- Keeps a robot wheel on its fixed axle by clamping the inner rings of its bearings; it is removed each time the wheel comes off.
- Datum: the outer bearing's face. Its inner ring is 10 mm inside and 12.9 mm outside.
- The axle ends 0.5 mm below that face. It has a recess 7.5 mm across and 1.3 mm deep, then an M4 thread.
- Screw: M4 x 8 countersunk, 90 degrees, head 8.96 mm.
- The wheel's hub turns round the cap with a 14.2 mm opening.
- Sideways knocks of 100 N on the wheel. Indoor use.
- 24 a year.

The cap may touch the inner ring and nothing that turns. A 12 mm outside diameter stays within the 12.9 mm ring and leaves 1.1 mm to the hub's opening.

The countersink for the screw is 2.3 mm deep, but the cap's flange is only 1.5 mm thick. A 1.3 mm pilot on its back supplies the missing depth. The pilot is 7.47 mm across and enters the axle's recess by 0.8 mm, which centres the cap before the screw bites. Its end stays 0.5 mm off the recess's floor, so all the clamping goes into the bearing.

Beside the countersink the pilot's wall is down to about 0.7 mm, and the part is refitted often. I therefore turn it from tempered 42CrMo4 and blacken it.

The part in CadQuery (millimetres):

```python
"""End cap. z = 0 where it bears on the inner ring."""

import cadquery as cq

M4_CLEAR, M4_SINK = 4.5, 9.1
SLIP = 0.03  # clearance of every pilot
EDGE = 0.3  # lead-in chamfers
ABUTMENT_D = 12  # touches the inner rings only
CAP_H, CAP_PILOT_D, CAP_PILOT_L = 1.5, 7.5, 1.3  # the pilot centres the cap in the axle's end

pilot = CAP_PILOT_D - SLIP
cap = (
    cq.Workplane("XY")
    .circle(ABUTMENT_D / 2)
    .extrude(CAP_H)
    .faces("<Z")
    .workplane()
    .circle(pilot / 2)
    .extrude(CAP_PILOT_L)
    .faces("<Z")
    .edges()
    .chamfer(EDGE)
    .faces(">Z")
    .workplane()
    .cskHole(M4_CLEAR, M4_SINK, 90)
)

result = cap
```
